- Connects a bought propeller to a motor that turns anticlockwise, seen from above. It must tighten itself in flight and come off by hand.
- Motor, datum at the top of its bell: a 4 mm shaft stands 4.3 mm out; two M3 threads, 4.5 mm deep, lie 12 mm apart across it.
- Propeller, measured up from its seating face: a 20.2 mm bore, 7.5 deep, then an M6 right-hand thread up to 18.5. The boss is closed on top.
- Load: 12 N of lift and 0.25 N m at 5,200 rpm. It must run true.
- A left-handed version exists for the other motors; the two must be told apart at a glance.
- Outdoors. 200 a year.

Running true decides the process. Shaft seat, propeller seat and stud share one axis, so the hub is turned from 6061-T6 bar.

The shaft seat is 4.03 mm across and 5 mm deep. The shaft ends 0.7 mm short of its bottom, so the hub rests on the bell and not on the shaft's tip. Two M3 cap screws hold it down and carry the torque: 250/12 = 21 N each.

The propeller sits on a flange 23 mm across and 2 mm thick. A 20 mm body centres it with 0.1 mm of play all round. The body ends 6 mm above the bell. The 3 mm screw heads stand on it and stay 0.5 mm below the end of the propeller's bore.

The M6 stud has 10 mm of thread and stops 1 mm short of the propeller's. It is right-handed: drag holds the propeller back against an anticlockwise hub, which screws it down. Black anodising marks this hand.

The part in build123d (millimetres):

```python
"""Propeller hub CCW."""

from build123d import *

UP = (Align.CENTER, Align.CENTER, Align.MIN)
SHAFT_D = 4
BOSS_BOTTOM = 2
HUB_FLANGE_D = 23
HUB_D = 20
HUB_H = 6
HUB_SEAT_DEPTH = 5
STUD_D = 6
STUD_TOP = 19.5
STUD_CHAMFER = 0.7
PROP_SCREW_PITCH, PROP_HOLE = 12, 3.2

with BuildPart() as hub:
    with BuildSketch(Plane.XZ):
        Polygon((0, 0), (HUB_FLANGE_D / 2, 0), (HUB_FLANGE_D / 2, BOSS_BOTTOM), (HUB_D / 2, BOSS_BOTTOM), (HUB_D / 2, HUB_H - 0.4), (HUB_D / 2 - 0.4, HUB_H), (STUD_D / 2, HUB_H),
                (STUD_D / 2, STUD_TOP - STUD_CHAMFER), (STUD_D / 2 - STUD_CHAMFER, STUD_TOP), (0, STUD_TOP), align=None)
    revolve(axis=Axis.Z)
    Cylinder(SHAFT_D / 2 + 0.015, HUB_SEAT_DEPTH, align=UP, mode=Mode.SUBTRACT)
    with GridLocations(PROP_SCREW_PITCH, 0, 2, 1):
        Cylinder(PROP_HOLE / 2, HUB_H, align=UP, mode=Mode.SUBTRACT)

result = hub.part
```
